A drive module rocks ±4° about a lengthwise axis so that both wheels stay on uneven floor. Two lugs, one at each end of a swivel head, carry that pivot. Everything here is measured from the roll axis.

Requirements for one lug:
- It stands on a plate 13 mm below the axis. The plate has 6.6 mm holes at ±22 mm and 5 mm dowel holes at ±13 mm, and screws come from below.
- It holds a flanged bronze bush, 12 × 16 mm, for a 12 mm shoulder screw. The bush fills 16 mm of lug; its flange, 2 mm thick, faces the head.
- A fixed housing lies 15 mm above the axis, and the lug tilts beneath it.
- Load: 1.5 kN down, 400 N up.
- It is lined up on its shaft before it is fixed.
- 600 a year.

Height decides this part: 13 mm down to the plate and 15 mm up to the housing. The block is 25 mm high, so its top is 12 mm above the axis. With 6 mm chamfers on the upper corners, it still clears the housing by 1.3 mm at 4° of tilt.

That leaves 4 mm of steel over the 16 mm bore. The upward 400 N shears two such walls, 2 × 4 × 16 = 128 mm², at 3 MPa. Downward load goes straight into the plate. The bush sees 1,500 / (12 × 18) = 7 MPa.

I mill it from S235, 62 wide and 16 thick to suit the bush. M6 threads, 14 deep, stand outboard at ±22 mm, and blind 5 mm dowel holes lie between them and the bore. The dowel holes are reamed with the plate once the lug is lined up, so the bores need no tight position sideways. Their height is another matter, as nothing adjusts it: if the two lugs differ, the bushes bind on their screws. I mill foot and bore in one clamping, 13 ±0.03 mm apart.

The part in CadQuery (millimetres):

```python
"""Roll lug. The roll axis is the Z axis and up is +Y, so the lug's foot faces down to the plate."""

import cadquery as cq

PITCH = {3: 0.5, 4: 0.7, 5: 0.8, 6: 1, 8: 1.25, 10: 1.5}  # ISO metric coarse
DOWEL_D = 5
DOWEL_DEPTH = 9
PLATE_T = 8
BASE_Z = 126
BASE_T = PLATE_T
BASE_TOP = BASE_Z + BASE_T
ROLL_Z = 147
BUSH_D = 16
LUG_T = 16
LUG_W = 62
LUG_H = 25
LUG_SCREW_X = 22
LUG_DOWEL_X = 13
SIGNS = (1, -1)
FOOT = (0, BASE_TOP - ROLL_Z, 0)


def core_depth(d, depth):
    return depth + 3 * PITCH[d]


def tapped(body, places, d, depth):
    """Blind threads in the foot, drilled three pitches deeper."""
    return (
        body.copyWorkplane(cq.Workplane("XZ", origin=FOOT))
        .pushPoints(places)
        .circle(d / 2)
        .cutBlind(-depth)
        .pushPoints(places)
        .circle((d - PITCH[d]) / 2)
        .cutBlind(-core_depth(d, depth))
    )


def dowel_holes(body, places):
    """Blind and reamed, ending in the drill's point."""
    drill = (
        cq.Workplane("XY")
        .polyline(
            [
                (0, 0),
                (DOWEL_D / 2, 0),
                (DOWEL_D / 2, DOWEL_DEPTH),
                (0, DOWEL_DEPTH + 0.3 * DOWEL_D),
            ]
        )
        .close()
        .revolve(360, (0, 0), (0, 1))
        .translate(FOOT)
    )
    for x, z in places:
        body = body.cut(drill.translate((x, 0, z)))
    return body


LUG_THREADS = [(s * LUG_SCREW_X, 0) for s in SIGNS]
LUG_DOWELS = [(s * LUG_DOWEL_X, 0) for s in SIGNS]
EDGE_THREAD = 13

part = (
    cq.Workplane("XY", origin=FOOT)
    .box(LUG_W, LUG_H, LUG_T, centered=(True, False, True))
    .edges("|Z")
    .edges(">Y")
    .chamfer(6)
    .faces(">Z")
    .workplane(origin=(0, 0, 0))
    .hole(BUSH_D)
    .edges("%CIRCLE")
    .chamfer(0.5)
)
part = tapped(part, LUG_THREADS, 6, EDGE_THREAD + 1)
part = dowel_holes(part, LUG_DOWELS)

result = part
```
